This link joins a robot's fourth axis to its wrist and houses the drive of the fifth. Distances are in mm from where the two axes cross. At the back, 432 behind, it mates with a reducer output: a 142 pilot, sixteen M4 screws on a 134 circle and a 5 pin at radius 66. A 21 cable tube enters on the axis. A wrist 103 wide, with a nose 110 across from 68.5 to 106 ahead, swings ±130 degrees and sweeps radius 121. Its reducer (body 86, flange 107, eight M4 on 96) seats on a face 64 left, its bearing stub (pilot 57, six M4 on 68) 64 right. A 60 square motor, 120 long, lies crosswise 212.5 behind, on a plate (M5 at ±30, ±41) facing left at 49, driving by belt. Gasketed covers close both sides. The flange, 116 ahead, carries 300 N; the back joint's torque peaks at 127 N m. Coolant spray; 600 a year.

A hollow fork with a crosswise motor room suits a cored sand casting. A356 keeps the link light, and at 600 a year a pattern costs far less than a die.

The fork is 114 mm wide inside, with bosses that close to 106 at the pivot, 1.5 mm off each side of the wrist. Its root lies 125 mm back, beyond the wrist's sweep. Walls are about 6 mm. The back wall is 16 mm thick, for the screws; the 127 N m peak puts only 127 / 0.067 / 16 = 118 N across each.

The inside corners at the cheeks' roots have a plain 35 mm radius, with no line or mark cast into them. Sideways loads bend the cheeks just there, and a line only 1 mm deep, with a 2 mm radius, would raise the stress to about 1 + 2 √(1 / 2) = 2.4 times, so that a fatigue crack could start.

Both sides are open bays with joint faces 72 mm out and eleven M4 threads each, so the belt, motor and wrist cables are reached without splitting the link.

The two pivot seats must line up, so the right one is roughed from its own side and finished from the left, in one set-up with the reducer's seat. The back is round to meet the reducer, and blends into the flat-sided fork.

The part in build123d (millimetres):

```python
"""Forearm."""

import math
from functools import cache
from typing import NamedTuple
from build123d import *

FOREARM_LENGTH = 640
UP = (0, 0, 1)
FRONT = (1, 0, 0)
BACK = (-1, 0, 0)
LEFT = (0, 1, 0)
RIGHT = (0, -1, 0)


def polar(radius, angle, centre=(0, 0)):
    return centre[0] + radius * math.cos(math.radians(angle)), centre[1] + radius * math.sin(math.radians(angle))


def bolt_circle(d, count, start=None):
    """Evenly spaced spots; unless told, the first lies half a step round."""
    return [polar(d / 2, (180 / count if start is None else start) + 360 * k / count) for k in range(count)]


def corners(w, h, centre=(0, 0)):
    return [(centre[0] + i * w / 2, centre[1] + j * h / 2) for i, j in ((1, -1), (1, 1), (-1, 1), (-1, -1))]


def about(centre, spots):
    return [(centre[0] + u, centre[1] + v, *rest) for u, v, *rest in spots]


def disc(d, centre=(0, 0)):
    return [(*centre, d / 2)]


def oblong(w, h, r, centre=(0, 0)):
    return [(*c, r) for c in corners(w - 2 * r, h - 2 * r, centre)]


def slot(a, b, width):
    return [(*a, width / 2), (*b, width / 2)]


def inset(outline, by):
    return [(u, v, r - by) for u, v, r in outline]


STOCK = 3
DRAFT = 1.5
LEAD_IN = 0.5
FIT = 0.04
PITCH = {3: 0.5, 4: 0.7, 5: 0.8, 6: 1, 8: 1.25, 10: 1.5, 12: 1.75}
TAP_DRILL = {3: 2.5, 4: 3.3, 5: 4.2, 6: 5, 8: 6.8, 10: 8.5, 12: 10.2}
DOWEL_FIT, TICK, TICK_DEEP = 0.02, 1.587, 2  # a dowel's grip in one piece and play in the other; the zero marks


class Dowel(NamedTuple):
    """ISO 2338. It is pressed so deep into one piece, and slides into the next."""

    d: int
    length: int
    sunk: int


DOWEL = Dowel(5, 14, 8)
J4_OUTPUT = 142
J4_OUTPUT_END = 44
J4_OUTPUT_BOLTS, J4_DOWEL_AT = bolt_circle(134, 16), (66, 0)
J5_FLANGE = 107
J5_BODY = 86
J5_CASE_BOLTS = bolt_circle(96, 8, 0)
J5_CENTRES = 212.5
CLIP_BORE = 22
WRIST_CLIP_BORE = 11
CLIP_TAB = 8
WRIST_CLIP = ((-112, 0), 0, -64)
J4_SEAM = 204
J4_SEAT = 164
J4_MARK_FACE = -78
J4_MARK_BOLTS = [(1, -7.5), (1, 7.5)]
J4_TUBE_SEAT = 21
FOREARM_BACK, FOREARM_WALL, BACK_WALL = J4_SEAM + 1 - FOREARM_LENGTH, 6, 19
HALF_HIGH = 66
HALF_WIDE = 88
SIDE = 72
COVER_BACK = -315
FOREARM_ROWS = [(FOREARM_BACK - STOCK, -75, 75, -75, 75, 74), (-415, -76.5, 76.5, -74, 74, 68), (-380, -80.5, 80.5, -71, 71, 50),
                (-345, -86, 86, -67.5, 67.5, 28), (COVER_BACK + 1, -89, 89, -HALF_HIGH, HALF_HIGH, 15)]
FORK_HALF, FORK_ROOT, FORK_CORNER, PIVOT_BOSS, PIVOT_HALF = 57, -125, 35, 130, 53
COVER_BOLTS = [(x, z) for x in (-295, -216, -131, -55) for z in (-57, 57)] + [polar(59, a) for a in (-80, 0, 80)]
CHEEK_FLOOR, BAY_HALF, BAY_BACK = 64, 50, -298  # the bays under the covers
J5_MOTOR_AT = (-J5_CENTRES, 0)
J5_MOTOR_FACE = 49
J5_PLATE_BOLTS = corners(60, 82)
STUB_PILOT = 57
STUB_BOLTS = bolt_circle(68, 6)
WRIST_PLUG_AT = (-154, 0)
WRIST_PLUG_BOLT = (28, 10.5)
J5_MARK_AT, J5_MARK_TOP = (19, -60), 67


def across(way, level=0, u=0, v=0):
    """The plane square to an axis, with (y, z), (x, z) or (x, y) as its own two axes."""
    if way[0]:
        return Plane((level, u, v), (0, 1, 0), (1, 0, 0))
    return Plane((u, level, v), (1, 0, 0), (0, -1, 0)) if way[1] else Plane((u, v, level))


def on(way, level, centre=(0, 0)):
    """The place of a piece whose z looks that way."""
    return Plane(across(way, level, *centre).origin, (0, way[0], 0) if way[0] else (1, 0, 0), way).location


def wrap(outline):
    """The wire round an outline's circles."""
    if len(outline) == 1:
        return Wire.make_circle(outline[0][2], Plane((*outline[0][:2], 0)))
    pairs = list(zip(outline, outline[1:] + outline[:1]))
    normals = [math.degrees(math.atan2(b[1] - a[1], b[0] - a[0]) - math.acos((a[2] - b[2]) / math.dist(a[:2], b[:2]))) for a, b in pairs]
    edges = []
    for (a, b), before, after in zip(pairs, normals[-1:] + normals, normals):
        turn = (after - before) % 360 - 360 * (a[2] < 0)
        if a[2]:
            edges.append(Edge.make_three_point_arc(*(polar(a[2], before + turn * k / 2, a) for k in range(3))))
        edges.append(Edge.make_line(polar(a[2], after, a), polar(b[2], after, b)))
    return Wire(edges)


def profile(points):
    """A closed line through points (u, v); a third figure rounds that corner."""
    bends = []
    for before, at, after in zip(points[-1:] + points, points, points[1:] + points[:1]):
        p = Vector(at[:2])
        a, b = (Vector(before[:2]) - p).normalized(), (Vector(after[:2]) - p).normalized()
        r, half = at[2] if len(at) > 2 else 0, math.radians(a.get_angle(b)) / 2
        bends.append((p + a * (r / math.tan(half)), p + (a + b).normalized() * (r / math.sin(half) - r), p + b * (r / math.tan(half))) if r else (p,))
    edges = []
    for bend, following in zip(bends, bends[1:] + bends[:1]):
        edges += [Edge.make_three_point_arc(*bend)] if len(bend) > 1 else []
        edges.append(Edge.make_line(bend[-1], following[0]))
    return Face(Wire(edges))


def prism(way, start, end, outline, draft=0):
    """An outline carried from one level to another, narrowing by its draft."""
    first = across(way, start) * wrap(outline)
    if draft:
        return Solid.make_loft([first, across(way, end) * wrap(inset(outline, abs(end - start) * math.tan(math.radians(draft))))], ruled=True)
    return Solid.extrude(Face(first), across(way, end).origin - across(way, start).origin)


def round_body(way, points, centre=(0, 0)):
    """Points (radius, level) turned about an axis."""
    return on(tuple(map(abs, way)), 0, centre) * Solid.revolve(Plane.XZ * profile(points), 360, Axis.Z)


def pad(way, start, end, outline, draft=0, mode=Mode.ADD):
    add(prism(way, start, end, outline, draft), mode=mode)


def eased(rows, count):
    """Rows at even steps, on curves that pass through the given ones and never overshoot them."""
    rates = [[(v - u) / (b[0] - a[0]) for u, v in zip(a, b)] for a, b in zip(rows, rows[1:])]
    slopes = [rates[0], *([2 * p * q / (p + q) if p * q > 0 else 0 for p, q in zip(a, b)] for a, b in zip(rates, rates[1:])), rates[-1]]
    for i in range(count):
        level = rows[0][0] + (rows[-1][0] - rows[0][0]) * i / (count - 1)
        k = max(j for j in range(len(rows) - 1) if rows[j][0] <= level + 1e-9)
        h = rows[k + 1][0] - rows[k][0]
        t = (level - rows[k][0]) / h
        yield [(1 + 2 * t) * (1 - t) ** 2 * a + t * (1 - t) ** 2 * h * p + t * t * (3 - 2 * t) * b + t * t * (t - 1) * h * q
               for a, b, p, q in zip(rows[k], rows[k + 1], slopes[k], slopes[k + 1])]


def section(u0, u1, v0, v1, r, parting=None, far_r=None):
    """A rounded box whose sides lean in from the mould's parting, which lies at that v."""
    lean = 0 if parting is None else math.tan(math.radians(DRAFT))
    far_r = far_r or r
    low, high = (r + lean * ((parting or 0) - v0 - r), v0 + r, r), (far_r + lean * (v1 - far_r - (parting or 0)), v1 - far_r, far_r)
    ridge = [] if parting is None else [(0, parting, 0)]
    return [(u1 - d, v, k) for d, v, k in (low, *ridge, high)] + [(u0 + d, v, k) for d, v, k in (high, *ridge, low)]


def flowing(way, rows, parting=None, wall=0, far_r=None, swap=False, count=12):
    """A smooth body through rows, or the room inside its wall. swap: the rows give the plane's second axis first."""
    wires = []
    for level, u0, u1, v0, v1, r in eased(rows, count):
        outline = section(u0 + wall, u1 - wall, v0 + wall, v1 - wall, max(r - wall, 4), parting, far_r)
        wires.append(across(way, level) * wrap([(v, u, k) for u, v, k in outline[::-1]] if swap else outline))
    return Solid.make_loft(wires)


def rows_between(rows, start, end):
    return [row for row in eased(rows, 1 + round(rows[-1][0] - rows[0][0])) if start - 0.01 <= row[0] <= end + 0.01]


class Flat(NamedTuple):
    """A milled face: all that stands over it inside the outline goes, up to "top". It looks toward "way"."""

    name: str
    way: tuple
    level: float
    top: float
    outline: list
    walls: bool = False  # the outline is a wall, and the cutter stays inside it
    lead_in: bool = False  # its mouth, at "top", is chamfered
    island: float = 0  # a round spigot is left standing in the middle
    tilt: float = 0  # the whole feature is turned about y
    behind: float = 0  # it looks the other way, and is cut through a bore of this size
    stage: str = ""  # "rough" or "finish", where a seat is cut in two set-ups; "flanks", where a slot is a fit

    def solids(self):
        if self.lead_in:
            (*centre, r), out = self.outline[0], sum(self.way)
            mouth = [(r, self.top - out * LEAD_IN), (r + LEAD_IN, self.top), (0, self.top)]
            return [round_body(self.way, [(0, self.level), (r, self.level), *mouth], centre)]
        solid = Rot(0, self.tilt, 0) * prism(self.way, self.level, self.top, self.outline)
        return [solid - prism(self.way, self.level, self.top, disc(self.island, self.outline[0][:2])) if self.island else solid]


def seat(name, way, level, top, d, centre=(0, 0), lead_in=True):
    return Flat(name, way, level, top, disc(d, centre), True, lead_in)


def in_line(name, way, level, top, d, centre=(0, 0)):
    """A through seat, roughed from its own side and finished from the other, in one set-up with the seat that it lines up with."""
    return [seat(name, way, level, top, d, centre)._replace(stage="rough"), Flat(name, tuple(-c for c in way), top, level, disc(d, centre), True, stage="finish")]


def tick(way, face, start, end, deep=TICK_DEEP, over=0):
    """A zero mark, cut from its end to its start."""
    return Flat("zero mark", way, face - sum(way) * deep, face + sum(way) * over, slot(start, end, TICK), True)


class Holes(NamedTuple):
    """Holes that open toward "way" at a level: drilled, tapped, reamed, or sunk with a flat floor."""

    name: str
    way: tuple
    level: float
    spots: list
    d: float
    depth: float
    kind: str = "drill"
    drilled: float = 0  # depth of the drill, where it isn't the usual one
    pitch: float = 0
    tilt: float = 0  # the whole feature is turned about y
    point: float = 140  # of the drill, in degrees
    stage: str = ""  # as for a milled face; holes are cut in one set-up

    @property
    def lead(self):
        return self.pitch or PITCH[self.d]

    @property
    def drill(self):
        return {"tap": self.d - self.pitch if self.pitch else TAP_DRILL.get(self.d), "ream": round(self.d) - (0.2 if self.d < 13 else 0.5)}.get(self.kind, self.d)

    @property
    def drill_depth(self):
        return self.drilled or self.depth + (2 * self.lead if self.kind == "tap" else 1 if self.kind == "ream" else 0)

    def solids(self):
        tip = 0 if self.kind == "flat" else self.drill / 2 / math.tan(math.radians(self.point / 2))
        points = [(0, 0), (self.d / 2, 0), (self.d / 2, -self.depth)]
        if self.drill != self.d:
            points += [(self.drill / 2, -deep) for deep in sorted({self.depth, self.drill_depth})]
        hole = round_body(UP, [*points, (0, -self.drill_depth - tip)])
        return [Rot(0, self.tilt, 0) * on(self.way, self.level, spot) * hole for spot in self.spots]

    def threads(self):
        ends = [[list(across(self.way, self.level - sum(self.way) * deep, *spot).origin) for deep in (0, self.depth)] for spot in self.spots]
        return [{"male": False, "d": self.d, "pitch": self.lead, "from": a, "to": b} for a, b in ends] if self.kind == "tap" else []


def tapped(name, way, level, spots, size, depth, drilled=0):
    return Holes(name, way, level, spots, size, depth, "tap", drilled)


def tight(name, way, level, spots, dowel):
    return Holes(name, way, level, spots, dowel.d - DOWEL_FIT, dowel.sunk, "ream")


def machine(cuts):
    """Takes milled faces and holes off the part that is being built."""
    for cut in cuts:
        if cut.stage != "finish":
            add(cut.solids(), mode=Mode.SUBTRACT)


def clip_screw(clip, bore=CLIP_BORE):
    centre, angle, _ = clip
    return polar(bore / 2 + CLIP_TAB, angle - 90, centre)


def cheek(back, half, corner):
    """The forearm's side: straight from the back, and round about J5."""
    return [(0, 0, half), (back + corner, half - corner, corner), (back + corner, corner - half, corner)]


def fork_gap(wall=0):
    return inset(oblong(300, 2 * FORK_HALF, FORK_CORNER, (FORK_ROOT + 150, 0)), -wall)


@cache
def forearm_outside():
    with BuildPart() as gap:
        pad(UP, -100, 100, fork_gap())
        for side in (-1, 1):
            pad(LEFT, side * PIVOT_HALF, side * SIDE, disc(PIVOT_BOSS), mode=Mode.SUBTRACT)
    with BuildPart() as forearm:
        pad(LEFT, -SIDE - STOCK, SIDE + STOCK, cheek(COVER_BACK + 1, HALF_HIGH, 0))
        add(gap.part, mode=Mode.SUBTRACT)
        add(flowing(FRONT, FOREARM_ROWS, 0, count=8))
        pad(RIGHT, -70, -80, oblong(17, 27, 2, (FOREARM_BACK + 6, 0)), 3)  # zero mark
        pad(UP, HALF_HIGH - 8, J5_MARK_TOP, oblong(8, 8, 2, J5_MARK_AT), 3)
    return forearm.part


@cache
def forearm_inside():
    """The room for the J5 motor, open to a bay under each cover.."""
    with BuildPart() as room:
        pad(FRONT, COVER_BACK - 8, FORK_ROOT + 25, oblong(2 * (SIDE - 14), 2 * (HALF_HIGH - FOREARM_WALL), 8))
        add(flowing(FRONT, rows_between(FOREARM_ROWS, FOREARM_BACK + BACK_WALL, COVER_BACK - 7), wall=FOREARM_WALL + 0.5, count=6))
        pad(LEFT, -SIDE, SIDE, oblong(FORK_ROOT - 10 - BAY_BACK, 2 * BAY_HALF, 12, ((BAY_BACK + FORK_ROOT - 10) / 2, 0)))
        pad(UP, -100, 100, fork_gap(CHEEK_FLOOR - FORK_HALF), mode=Mode.SUBTRACT)
        for side in (-1, 1):
            pad(LEFT, J5_MOTOR_FACE - 16, J5_MOTOR_FACE + 2, oblong(84, 40, 6, (-J5_CENTRES, side * 53)), mode=Mode.SUBTRACT)
            pad(LEFT, side * (CHEEK_FLOOR + 2), side * (SIDE + 20), cheek(BAY_BACK, BAY_HALF, 12))
        pad(LEFT, PIVOT_HALF - 1, SIDE, disc(J5_BODY - 2 * STOCK))
        pad(RIGHT, -PIVOT_HALF + 1, -SIDE, disc(STUB_PILOT - 2 * STOCK))
    return room.part


J4_MARK_AT = (FOREARM_BACK + 7, 0)
FOREARM_CUTS = [
    *[cut for way in (LEFT, RIGHT) for cut in (
        Flat("cover face", way, way[1] * SIDE, way[1] * (HALF_WIDE + 2), cheek(COVER_BACK, HALF_HIGH + 12, 8), True),
        seat("pivot face", way, way[1] * CHEEK_FLOOR, way[1] * SIDE, J5_FLANGE + 1 if way == LEFT else 2 * BAY_HALF - 4, lead_in=False),
        tapped("cover", way, way[1] * SIDE, COVER_BOLTS, 4, 8))],
    seat("J5 reducer seat", LEFT, PIVOT_HALF - 1, CHEEK_FLOOR, J5_BODY + FIT),
    Flat("J5 plate seat", LEFT, J5_MOTOR_FACE, J5_MOTOR_FACE + 3, oblong(96, 97, 8, J5_MOTOR_AT), True),
    tapped("J5 reducer", LEFT, CHEEK_FLOOR, J5_CASE_BOLTS, 4, 8.1, 9.2),
    tapped("J5 plate", LEFT, J5_MOTOR_FACE, about(J5_MOTOR_AT, J5_PLATE_BOLTS), 5, 17.5),
    *in_line("stub seat", RIGHT, -PIVOT_HALF + 1, -CHEEK_FLOOR, STUB_PILOT + FIT),
    Flat("J4 mark seat", RIGHT, J4_MARK_FACE, J4_MARK_FACE - 3, oblong(24, 34, 4, J4_MARK_AT), True),
    tapped("J4 mark", RIGHT, J4_MARK_FACE, about(J4_MARK_AT, J4_MARK_BOLTS), 3, 5.5),
    tick(UP, J5_MARK_TOP, *about(J5_MARK_AT, [(0, -5), (0, 5)]), 1.5, 1),
    Flat("clip seat", RIGHT, WRIST_CLIP[2], WRIST_CLIP[2] - 3, oblong(38, 44, 8, (WRIST_CLIP[0][0] - 11, 0)), True),
    tapped("stub", RIGHT, -CHEEK_FLOOR, STUB_BOLTS, 4, 7.1, 8.2),
    tapped("clip and plug", RIGHT, WRIST_CLIP[2], [clip_screw(WRIST_CLIP, WRIST_CLIP_BORE), *about(WRIST_PLUG_AT, [WRIST_PLUG_BOLT])], 4, 7.5),
    Flat("back", BACK, FOREARM_BACK, FOREARM_BACK - 7, disc(170)),
    seat("J4 output seat", BACK, J4_SEAT + J4_OUTPUT_END - FOREARM_LENGTH, FOREARM_BACK, J4_OUTPUT + FIT),
    seat("cable tube seat", BACK, FOREARM_BACK + BACK_WALL + 1, J4_SEAT + J4_OUTPUT_END - FOREARM_LENGTH, J4_TUBE_SEAT),
    tapped("J4 output", BACK, J4_SEAT + J4_OUTPUT_END - FOREARM_LENGTH, J4_OUTPUT_BOLTS, 4, 10.5),
    tight("J4 dowel", BACK, J4_SEAT + J4_OUTPUT_END - FOREARM_LENGTH, [J4_DOWEL_AT], DOWEL),
]

with BuildPart() as forearm:
    add(forearm_outside())
    add(forearm_inside(), mode=Mode.SUBTRACT)
    machine(FOREARM_CUTS)

result = forearm.part
```
